One half of a robot finger's second segment, split at x = 0; this is the +x half. The finger is 18 mm wide. Datum: root axis; y to the back, z to the tip.

- Root: bends 0 to 90° on a 2 mm screwed pin, thread M2. The previous segment's lug fills x 5.1 to 7.1, radius 4.3.
- Rod eye, 2.2 mm thick and centred on the split, on a 2 mm pin ending in M2, at y -4.3, z 4.2: 75 N, peak 130.
- Fingertip axis at z 33, bends -15 to 75°: its root has a 6 mm radius, a tongue to x 5 and a cheek from x 7.2. Bush between them: 4.5 mm outside, 2 long.
- Servo inside: 10 mm barrel, rocking on a 3 mm shoulder screw at y -3.6, z 10.4; 7.4 mm motor housing, 5.1 mm behind it and 2.3 mm toward this half; 40 N, peak 80. Its 0.8 mm lead leaves on the split, across the root axis.
- 800 a year.

Splitting the segment lets the servo be laid in, and it lets the servo's pockets be milled from the seam. Their corners have a radius of 1.3 mm or more, so a 2.5 mm cutter fits. The material is 7075-T6, because threads and lugs are small.

The barrel's pocket goes to x 5.1, which leaves a 3.9 mm flank. The shoulder screw's head is sunk 1.15 mm into it, so the shoulder runs in the other 2.75 mm. The motor's bay goes to x 6.2. Behind the motor's lower end only about 1 mm of wall is left.

At the root, a slot from x 5 to 7.2 parts tongue from cheek and takes the previous lug with 0.1 mm of play each side. At the far end a 2 mm lug of 4.3 mm radius holds the bush.

Two M1.6 threads and two 2 mm dowel holes in the seam line up and close the halves. The rod's pin screws into this half, so it is held at both ends of the eye.

The model, in CadQuery:

```python
"""Finger middle shell right."""

import math
import cadquery as cq

PIN_SEAT = 2
RUN = 0.03  # play of a pivot
PITCH = {1.6: 0.35, 2: 0.4, 2.5: 0.45, 3: 0.5, 4: 0.7}  # ISO 261 coarse
HALF = 9  # half the width of a digit
EYE_X, TONGUE_X, LUG_X, CHEEK_X = 1.2, 5, (5.1, 7.1), 7.2  # the layers of a joint, from its middle outward
HUB_R = 6
SCOOP_R = 6.3
LUG_R = 4.3
SLOT_Z = 4.6
HUB_FLAT = 2.1
FRONT_R, BACK_R, LIP_ANGLE = 3.5, 1.5, -28  # the long edges; where the back ends round the next root
HEAD_D, HEAD_X = 5.7, 7.85  # the counterbore in which a shoulder screw's head turns
POCKET_R = 1.3  # corners of the pockets
MIDDLE = 33
MIDDLE_FRONT = -13.5
MIDDLE_LEVER = (6, 44)
MIDDLE_TRUNNION = (-3.6, 10.4)
TRUNNION_R = 2.2
ARC = "arc"
X = cq.Vector(1, 0, 0)


def polar(radius, degrees, about=(0, 0)):
    return about[0] + radius * math.cos(math.radians(degrees)), about[1] + radius * math.sin(math.radians(degrees))


def eye_of(lever):
    return polar(lever[0], 180 - lever[1])


def outline(*points):
    """A closed sketch. (u, v) is a corner, (u, v, r) a rounded one, and (u, v, ARC) a point that an arc runs through."""
    sketch = cq.Sketch()
    for a, b, c in zip(points, points[1:] + points[:1], points[2:] + points[:2]):
        if ARC in b:
            sketch = sketch.arc(a[:2], b[:2], c[:2])
        elif ARC not in a:
            sketch = sketch.segment(a[:2], b[:2])
    sketch = sketch.assemble()
    for u, v, radius in (p for p in points if len(p) == 3 and ARC not in p):
        sketch = sketch.vertices(cq.selectors.NearestToPointSelector((u, v, 0))).fillet(radius).reset()
    return sketch


def window(u0, u1, v0, v1):
    return outline((u0, v0), (u1, v0), (u1, v1), (u0, v1))


def along_x(sketch, x0, x1):
    """Extrudes a sketch drawn in y and z."""
    return cq.Workplane("YZ", origin=(x0, 0, 0)).placeSketch(sketch).extrude(x1 - x0)


def hole(d, at, way, depth):
    return cq.Workplane(obj=cq.Solid.makeCylinder(d / 2, depth, cq.Vector(*at), way))


def tapped(d, at, way, depth):
    """A blind thread, drilled two pitches deeper."""
    return hole(d, at, way, depth).union(hole(d - PITCH[d], at, way, depth + 2 * PITCH[d]))


def lead_in(d, at, way, size=0.3):
    """The chamfer or countersink at the mouth of a hole."""
    return cq.Workplane(obj=cq.Solid.makeCone(d / 2 + size, d / 2, size, cq.Vector(*at), way))


def reamed(d, at, way, depth, mouth=0.3):
    return hole(d, at, way, depth).union(lead_in(d, at, way, mouth))


SCREWS = ((-11, 14.2), (4.3, MIDDLE - 7.6))
DOWELS = ((3.6, 1.8), (-11.6, 17.2))
OIL_HOLE = (4.2, -1.5)  # through the cheek, at the rim of the lug

front = MIDDLE_FRONT
pivot = (0, MIDDLE)
lip = polar(SCOOP_R, LIP_ANGLE, pivot)
y, z = eye_of(MIDDLE_LEVER)

# Half a segment between its front line and its back arc, with the long edges rounded
shell = (
    along_x(outline((front, -8), (4.9, -8), (7.2, MIDDLE * 0.55, ARC), (6.3, MIDDLE), (front, MIDDLE)), 0, HALF)
    .faces(">X").edges("<Y").fillet(FRONT_R)
    .faces(">X").edges(">Y").fillet(BACK_R)
)

# The profile, with its round root and its hollow for the next segment's root
profile = outline(
    (14, 0), polar(HUB_R, 0), (0, -HUB_R, ARC), polar(HUB_R, 188),
    (-7.1, 6.8, 2), (front - 1, 14.2), (front - 1, MIDDLE - 10.2), (-7.6, MIDDLE - 5.5),
    polar(SCOOP_R, -100, pivot), (*polar(SCOOP_R, -55, pivot), ARC), lip, (14, lip[1]),
)
shell = shell.intersect(along_x(profile, 0, HALF))

# Parts the root into tongue and cheek, and clears the tongue for the rod
notch = 9
clearance = outline(
    (-0.6, -10), (-0.6, -2.3), (-HUB_FLAT, -2.3), (-HUB_FLAT, z - 2.3),
    (y - 2.3, z - 2.3), (y - 2.3, notch), (-20, notch), (-20, -10),
)
shell = (
    shell.cut(along_x(window(-20, 20, -10, SLOT_Z), TONGUE_X, CHEEK_X))
    .cut(along_x(clearance, 0, TONGUE_X))
    .cut(along_x(window(-8, 1.3, -10, 9), 0, EYE_X))
)

# The pocket, and the motor's bay; floor and roof are the back corners of the bay
floor, roof = (5.8, 6.3), (5.3, 22.8)
boss = MIDDLE_TRUNNION[0] + TRUNNION_R
pocket = outline(
    (-7.9, 6.8, POCKET_R), (-3, 6.3, 3), (2.2, 6.3, POCKET_R), (2.2, MIDDLE),
    (-8.8, MIDDLE), (-8.8, MIDDLE - 7.6), (-10.4, MIDDLE - 10, POCKET_R),
)
bay = outline(
    (boss, floor[1], POCKET_R), (*floor, POCKET_R), (*roof, POCKET_R),
    (boss - 2, roof[1], POCKET_R), (boss, MIDDLE_TRUNNION[1] + 1),
)
shell = shell.cut(along_x(pocket, 0, LUG_X[0])).cut(along_x(bay, 0, 6.2))

# The far lug, round-ended
foot = MIDDLE - 7
lug = outline((-LUG_R, foot), (-LUG_R, MIDDLE), (0, MIDDLE + LUG_R, ARC), (LUG_R, MIDDLE), (LUG_R, foot))
shell = (
    shell.union(along_x(lug, *LUG_X))
    .union(along_x(window(0, lip[0], foot, lip[1]), *LUG_X))
    .cut(reamed(4.5, (LUG_X[0], 0, MIDDLE), X, 2))
)

# The root's pivot, the rod's pin, the oil hole and the trunnion's shoulder screw
shell = (
    shell.cut(hole(2, (0, 0, 0), X, TONGUE_X))
    .cut(reamed(2 + RUN, (HALF, 0, 0), -X, HALF - CHEEK_X, 0.2))
    .cut(tapped(2, (0, y, z), X, TONGUE_X + 0.9))
    .cut(hole(1.2, (CHEEK_X, *OIL_HOLE), X, 2))
    .cut(hole(3 + RUN, (LUG_X[0], *MIDDLE_TRUNNION), X, HALF - LUG_X[0]))
    .cut(hole(HEAD_D, (HEAD_X, *MIDDLE_TRUNNION), X, 2))
)

# Screws go in from the left half; the dowels are pressed into the right one.
for at in SCREWS:
    shell = shell.cut(tapped(1.6, (0, *at), X, 3.6))
for at in DOWELS:
    shell = shell.cut(reamed(PIN_SEAT, (0, *at), X, 3.3, 0.2))

result = shell
```
